Two slim rods keep a cylinder's tool plate from turning. Let z = 0 be the plate's back, where the rod stops against it; the tool side is positive.

The plate has a 4.1 mm hole, 2.5 mm long, and above it an M4 nut, 5.2 mm high. Nothing may pass the tool face at z = 8. Behind the plate the rod runs in a plastic bush of 6.04 mm bore, which covers z = −20.9 to −7.5 with the plate in, and −35.9 to −22.5 with it out. The rod must fill the bush at both ends of travel, yet stay clear of a wall at z = −48.5. An M5 threaded hole in that wall, in line with the rod, gives the only access for holding it while the nut takes 0.8 N m.

Sideways load is 25 N, 30.5 mm from the bush's mouth. Yearly number: 20,000.

A plastic bush lasts longest on a smooth, rust-free shaft, so the rod is 303 stainless, turned at both ends from bright bar and ground centreless to 5.96 mm. That leaves 0.08 mm of play.

The load bends it with 25 × 30.5 = 763 N mm, or about 37 MPa, so 6 mm stock is stout enough.

It reaches 44 mm behind the plate. With the plate out, 8.1 mm still stand behind the bush; with it in, 4.5 mm remain to the wall.

The shoulder seats on the plate, and an M4 stud, 7.6 mm long, goes through it. Its neck is plain for 1.4 mm, to locate the plate. The stud ends under the tool face.

A 3.05 mm hexagon socket is broached in the far end. A 3 mm key fits through the M5 hole and holds the rod there. A 0.5 mm chamfer leads the rod into its bush.

CAD program (build123d, mm):

```python
"""Guide rod. The shoulder lies at z = 0, the stud above it."""

import math
from build123d import *

DRILL_POINT = 140
M4 = (4, 0.7)
THREAD_TIP = 0.7  # chamfer at the tip of a thread, in pitches
GUIDE_D = 6
RUNNING_PLAY = 0.04  # comes off the rods
BUSH_LEAD = 0.5
GUIDE_L = 44
GUIDE_STUD_L = 7.6
GUIDE_SOCKET_AF, GUIDE_SOCKET_DEPTH = 3.05, 2.5  # as wide as the socket of ISO 4762; a 3 mm key through the wall's M5 hole holds the rod against its nut
GUIDE_PILOT_D, GUIDE_PILOT_L = 3.1, 3.5
GUIDE_RUNNING_D = GUIDE_D - RUNNING_PLAY
ON_BASE = (Align.CENTER, Align.CENTER, Align.MIN)
UNDER_TOP = (Align.CENTER, Align.CENTER, Align.MAX)
TURNED_OVER = (180, 0, 0)


def tan(degrees):
    return math.tan(math.radians(degrees))


def point_l(d, angle=DRILL_POINT):
    """Length of a drill's point."""
    return d / 2 / tan(angle / 2)


def revolved(points):
    """The solid of an outline of (radius, z) points, turned about z."""
    with BuildPart(mode=Mode.PRIVATE) as solid:
        with BuildSketch(Plane.XZ):
            with BuildLine():
                Polyline(*points, close=True)
            make_face()
        revolve(axis=Axis.Z)
    return solid.part


def drilled(d, depth, angle=DRILL_POINT):
    """A blind hole down from z = 0, with the drill's point."""
    return revolved([(0, 0), (d / 2, 0), (d / 2, -depth), (0, -depth - point_l(d, angle))])


def rims(builder, d, *heights):
    """The round edges of a diameter at these heights."""
    circles = builder.edges().filter_by(GeomType.CIRCLE)
    return [e for e in circles if abs(2 * e.radius - d) < 1e-3 and any(abs(e.arc_center.Z - z) < 1e-3 for z in heights)]


def from_below(spots, z=0):
    return [Location((x, y, z), TURNED_OVER) for x, y in spots]


with BuildPart() as rod:
    Cylinder(GUIDE_RUNNING_D / 2, GUIDE_L, align=UNDER_TOP)
    chamfer(rims(rod, GUIDE_RUNNING_D, -GUIDE_L), BUSH_LEAD)
    Cylinder(M4[0] / 2, GUIDE_STUD_L, align=ON_BASE)
    chamfer(rims(rod, M4[0], GUIDE_STUD_L), THREAD_TIP * M4[1])
    with Locations(*from_below([(0, 0)], -GUIDE_L)):
        add(drilled(GUIDE_PILOT_D, GUIDE_PILOT_L), mode=Mode.SUBTRACT)
    with BuildSketch(Plane.XY.offset(-GUIDE_L)):
        RegularPolygon(GUIDE_SOCKET_AF / 2, 6, major_radius=False)
    extrude(amount=GUIDE_SOCKET_DEPTH, mode=Mode.SUBTRACT)

result = rod.part
```
